- Joins a small gearmotor to the bearing block of a drone's wheel. Datum: the wheel's axis.
- Bearing block: its face is 56 mm wide, from 14 mm above the axis to 28 mm below. It can be drilled to suit.
- Gearbox: 37 mm in diameter, centred 7 mm below the axis, its face 14 mm from the block's. Six M3 threads on a 31 mm circle, two of them level with its centre.
- A 23.94 mm metal ring on the wheel's axis bridges that gap and centres the gearbox.
- The vehicle's deck lies 14 mm above the axis and flexes in landings. It must not press on the motor.
- Ground: 52 mm below the axis; keep 20 mm clear.
- Torque: up to 2.4 N m, both ways. Wet ground.
- 80 a year.

The metal ring does the centring, so this part only has to space, enclose and carry torque. Printed ASA is enough.

It is a block 20 mm long with the bearing block's outline, except that its top is 0.3 mm lower, so the deck is held off it. A solid 14 mm fills the space between gearbox and block. The last 6 mm is a 37.6 mm pocket that shields the gearbox's edge; the 0.3 mm play all round leaves the centring to the ring, which passes through a 24.3 mm hole.

Of the gearbox's six threads I use four. The upper two lie only 10 mm from the wheel's axis, inside the ring's hole. Long screws through 3.4 mm holes draw block, housing and gearbox together. They squeeze plastic, so they need a dry nylon locking patch on their threads and a check after the first hours. Liquid threadlocker can crack squeezed ASA, and its bond breaks when a screw is tightened again.

It is printed with the bores upright, which keeps them round.

CAD program (CadQuery, mm):

```python
"""Motor housing."""

import math
import cadquery as cq

AXLE_Z = 52
DECK_Z = 66
CLEAR3 = 3.4
DRIVE_W, DRIVE_H, DRIVE_L, DRIVE_SPLIT = 56, 42, 20, 135
DRIVE_TOP = DECK_Z - AXLE_Z
PILOT_HOLE = 24.3
GEAR_D = 37
GEAR_FACE = 121
GEAR_DROP = 7
GEAR_CIRCLE = 31
GEAR_SCREWS = [(GEAR_CIRCLE / 2 * math.cos(math.radians(a)), GEAR_CIRCLE / 2 * math.sin(math.radians(a)) - GEAR_DROP) for a in (0, 180, 240, 300)]
HOUSING_PLAY = 0.3


def drive_block(play=0):
    height = DRIVE_H - play
    return (
        cq.Workplane("YZ", origin=(DRIVE_SPLIT, 0, 0))
        .center(0, DRIVE_TOP - play - height / 2)
        .rect(DRIVE_W, height)
        .extrude(-DRIVE_L)
        .edges("|X")
        .edges("<Z")
        .fillet(3)
    )


part = (
    drive_block(HOUSING_PLAY)
    .copyWorkplane(cq.Workplane("YZ", origin=(DRIVE_SPLIT, 0, 0)))
    .pushPoints([(0, 0)])
    .hole(PILOT_HOLE)
    .pushPoints(GEAR_SCREWS)
    .hole(CLEAR3)
)

gearbox = (
    cq.Workplane("YZ", origin=(GEAR_FACE, 0, -GEAR_DROP))
    .circle(GEAR_D / 2 + HOUSING_PLAY)
    .extrude(-DRIVE_L)
)

result = part.cut(gearbox)
```
